This link joins the two servos of a walking toy robot's hip. Their axes cross at right angles, 31 mm apart; take the line between them as datum.

Each servo has its horn face 17 mm to one side of that line and the end of its idler boss 16.8 mm to the other. The horn has M2 threads 6.5 mm each side of its axis, in a row square to the datum line, and a centre screw. The idler bush has a 4.94 mm journal. The near end of each case swings inside the link and sweeps a radius of 12.5 mm round its axis.

Roll moves 60° and pitch 200°. Standing on one leg puts 0.41 N m on the roll axis, and either servo can stall at 1.2 N m. Play at the horn shows at the foot, so the link must sit on it without slack. 40,000 a year.

Two forks back to back do the job, and one folded blank gives both: a cross-shaped web with two flanges bent up and two bent down. At 40,000 a year it is stamped from 5052-H32.

Only the horn's flange passes torque, so one arm of the web twists. With 20 x 1.5 mm it sees 3 x 1200 / (20 x 1.5²) = 80 MPa, against about 110 in shear at yield; 1 mm sheet would see 180.

Inner faces stand 34 mm apart, 17 mm each side of the line: one lies on the horn, and the other clears the idler boss by 0.2 mm. The web's near face is 13.25 mm from the roll axis, so the swinging case clears it by 0.75 mm. Flanges end round, 10 mm past each axis.

On the horn side the two outer holes are countersunk, because cones centre the link and stop it shifting round the horn; the middle hole is plain. The idler holes are 5.05 mm. Bends have a 1.5 mm inside radius. There is a 6 mm hole in the middle of the web.

CAD program (build123d, mm):

```python
"""Hip cross."""

from math import radians, tan
from build123d import *

X, Y, Z = Vector(1, 0, 0), Vector(0, 1, 0), Vector(0, 0, 1)
SHEET = 1.5  # aluminium brackets
BEND = 1.5  # their inside radius
COLLAR = 0.7  # drawn round their tapped holes
M2 = 2
M2_CLEAR = 2.3
M2_SUNK = 3.8
SUNK_CONE = (M2_SUNK - M2) / 2
HIP_CROSS = 31
HORN_FACE = 17  # from the middle to the horn's face, and to the inner face of each flange
HORN_PCD = 13
IDLER_D = 5
FLANGE, TOE = 10, SHEET + BEND  # half a flange's width; where its bend ends
ROLL_FORK = 14.75


def both(half):
    """The whole of an outline that is symmetric about its first axis."""
    return [*half, *((u, -v, *radius) for u, v, *radius in reversed(half) if v)]


def outline(points, radius=0, inset=0):
    """A polygon as a sketch, drawn in by inset and with rounded corners; a point's third value is its own radius."""
    area = sum(a[0] * b[1] - a[1] * b[0] for a, b in zip(points, [*points[1:], points[0]]))
    with BuildSketch() as sketch:
        Polygon(*[point[:2] for point in (points if area > 0 else points[::-1])], align=None)
        for u, v, own in (point for point in points if len(point) == 3):
            fillet(sketch.vertices().sort_by_distance((u, v, 0))[0], own)
        if inset:
            offset(amount=-inset, kind=Kind.INTERSECTION)
        if radius:
            fillet(sketch.vertices(), radius)
    return sketch.sketch


def prism(sketch, start, end, plane=Plane.XY, draft=0):
    """A sketch or outline extruded between two heights over a plane; with draft it narrows toward the end."""
    face = (plane.offset(start) * (outline(sketch) if isinstance(sketch, list) else sketch)).face()
    way = plane.z_dir * (end - start)
    if not draft:
        return Solid.extrude(face, way)
    solid = Solid.extrude(face, way)
    sides = [side for side in solid.faces() if abs(side.normal_at().dot(plane.z_dir)) < 0.5]
    return solid.draft(sides, Plane(plane.offset(start).origin, z_dir=way), draft)


def post(at, way, d, length, draft=0):
    """A round boss, pin or hole of diameter d at its root; with draft it narrows along its way."""
    root = Plane(at, z_dir=way)
    if draft:
        return Solid.make_cone(d / 2, d / 2 - length * tan(radians(draft)), length, root)
    return Solid.make_cylinder(d / 2, length, root)


def cut(*tools):
    add(list(tools), mode=Mode.SUBTRACT)


def sunk(u, v, side=-1):
    """A clearance hole, countersunk inside the bracket (1) or outside (-1)."""
    return u, v, M2_CLEAR, side


def form(at, way, d):
    """Draws the collar of a tapped hole, or sinks the cone of a clearance hole, on the face that looks along way."""
    if d == M2:
        add(post(at, way, M2 + SHEET, COLLAR) - post(at, way, M2, COLLAR))
    else:
        cut(post(at, -way, M2_SUNK, SUNK_CONE, 45))


def flange(way, gap, points, holes, down=False):
    return {"way": way, "gap": gap, "outline": points, "holes": holes, "down": down}


def folded(web, holes, flanges):
    with BuildPart() as bracket:
        add(prism(web, 0, SHEET))
        for x, y, d, *sides in holes:
            cut(post((x, y, 0), Z, d, SHEET))
            for side in sides:
                form((x, y, SHEET * (side > 0)), Z * side, d)
        for leg in flanges:
            way, up, foot = leg["way"], -Z if leg["down"] else Z, Z * (SHEET * leg["down"])
            run = X if way.Y else Y
            start, end = leg["outline"][0][0], leg["outline"][-1][0]
            face = Plane(foot + way * (leg["gap"] + SHEET / 2), x_dir=run, z_dir=run.cross(up))
            wall = prism(leg["outline"], -SHEET / 2, SHEET / 2, face)
            add(wall - [post(face.from_local_coords((s, h, -SHEET)), face.z_dir, d, 2 * SHEET) for s, h, d, *_ in leg["holes"]])
            for s, h, d, side in (hole for hole in leg["holes"] if len(hole) == 4):
                form(face.from_local_coords((s, h, 0)) - way * (side * SHEET / 2), -way * side, d)
            centre = foot + way * (leg["gap"] - BEND) + up * TOE + run * start
            section = Face(Wire.make_polygon([centre + way * r + run * s for r, s in ((BEND, 0), (TOE, 0), (TOE, end - start), (BEND, end - start))]))
            add(Solid.revolve(section, 90, Axis(centre, up.cross(way))))
    return bracket.part


HORN_ROW = (-HORN_PCD / 2, 0, HORN_PCD / 2)


def horn_side(s, h, side=-1):
    """Holes of a flange that is screwed to a horn; the two countersunk screws centre and clock it."""
    return [sunk(s + step, h, side) if step else (s, h, M2_CLEAR) for step in HORN_ROW]


def idler_side(s, h):
    return [(s, h, IDLER_D + 0.05)]


def fork(ways, height, down=False):
    """Two round-ended flanges that take a servo's horn and idler at the given height."""
    points = [(-FLANGE, TOE), (-FLANGE, height + FLANGE, FLANGE - 0.5), (FLANGE, height + FLANGE, FLANGE - 0.5), (FLANGE, TOE)]
    return [flange(way, HORN_FACE, points, holes(0, height), down) for way, holes in zip(ways, (horn_side, idler_side))]


FORK_WEB = HORN_FACE - BEND


def hip_cross():
    arm = [(FORK_WEB, FLANGE), (FLANGE, FLANGE, 2), (FLANGE, FORK_WEB)]
    return both(arm + [(-u, v, *r) for u, v, *r in reversed(arm)]), [(0, 0, 6)], fork((X, -X), ROLL_FORK) + fork((-Y, Y), HIP_CROSS + SHEET - ROLL_FORK, down=True)


result = folded(*hip_cross())
```
